The doors of a steam-heated cabinet close on a rubber seal that staff pull out and wash. This piece holds one horizontal run of it. The datum is the flat steel front it sits on, and the middle of the run.

- The seal's foot is 16 mm wide and 1.2 mm thick. Above it the rubber narrows to 6 mm, then widens again.
- The seal is pressed in and pulled out by hand, with no loose parts.
- The shut door stands 10.9 mm in front of the datum and must touch only the seal, which is 12.3 mm high.
- The upright runs' holders leave 598 mm between them.
- Permanently joined to stainless sheet.
- Steam, fat and detergent.
- 8,000 a year.

This is a long piece of constant section, and 8,000 a year make nearly 5 km of it, so it is roll-formed and cut to length. Stainless 304 welds to the front and stands the steam. At 0.61 mm it lifts the seal very little: the rubber's top comes to 12.9 mm, and the door squeezes it by 2 mm.

The section is a dovetail channel, about 18 mm wide, with both lips leaning inward at 45°. At the height of the foot's upper face it is 16.4 mm wide inside, so the 16 mm foot lies flat. The mouth is only 13.8 mm wide, and each lip therefore holds the foot by about 1 mm. Rubber gives that much when it is pressed or pulled.

The lips end 3.5 mm above the front, 7 mm short of the door. The length is 596 mm, which leaves 1 mm at each upright run.

The part in OpenSCAD (millimetres):

```openscad
// Short retainer. A dovetail channel: the gasket's foot is pressed in under its lips, and pulls out for washing.

$fn = 96;

FOIL = 0.61;
W = 700;
JAMB = 32;
DOOR_W = W - 2 * JAMB;
SEAL_INSET = 10;
RETAINER_W = 21.7;
RETAINER_LIP = 3.5;
RETAINER_END = 10;
SEAL_X = DOOR_W / 2 - SEAL_INSET;

length = 2 * SEAL_X;
span = length - 2 * RETAINER_END;

half = RETAINER_W / 2;

// The lips lean in at 45 degrees; each bend has an inside radius of one foil thickness
inner = FOIL;
outer = 2 * FOIL;
bend_y = half - outer / tan(22.5);
bend_z = outer;

// A point on the bend, at an angle from the horizontal.
function on_bend(radius, angle) =
    [bend_y + radius * cos(angle), bend_z + radius * sin(angle)];

tip = [half - RETAINER_LIP, RETAINER_LIP];
step = FOIL / sqrt(2);
bend_step = 360 / $fn;

module side() {
    polygon(concat(
        [[0, 0]],
        [for (a = [-90 : bend_step : 45]) on_bend(outer, a)],
        [tip, tip - [step, step]],
        [for (a = [45 : -bend_step : -90]) on_bend(inner, a)],
        [[0, FOIL]]
    ));
}

rotate([90, 0, 90])
    linear_extrude(height = span, center = true)
        union() {
            side();
            mirror([1, 0]) side();
        }
```
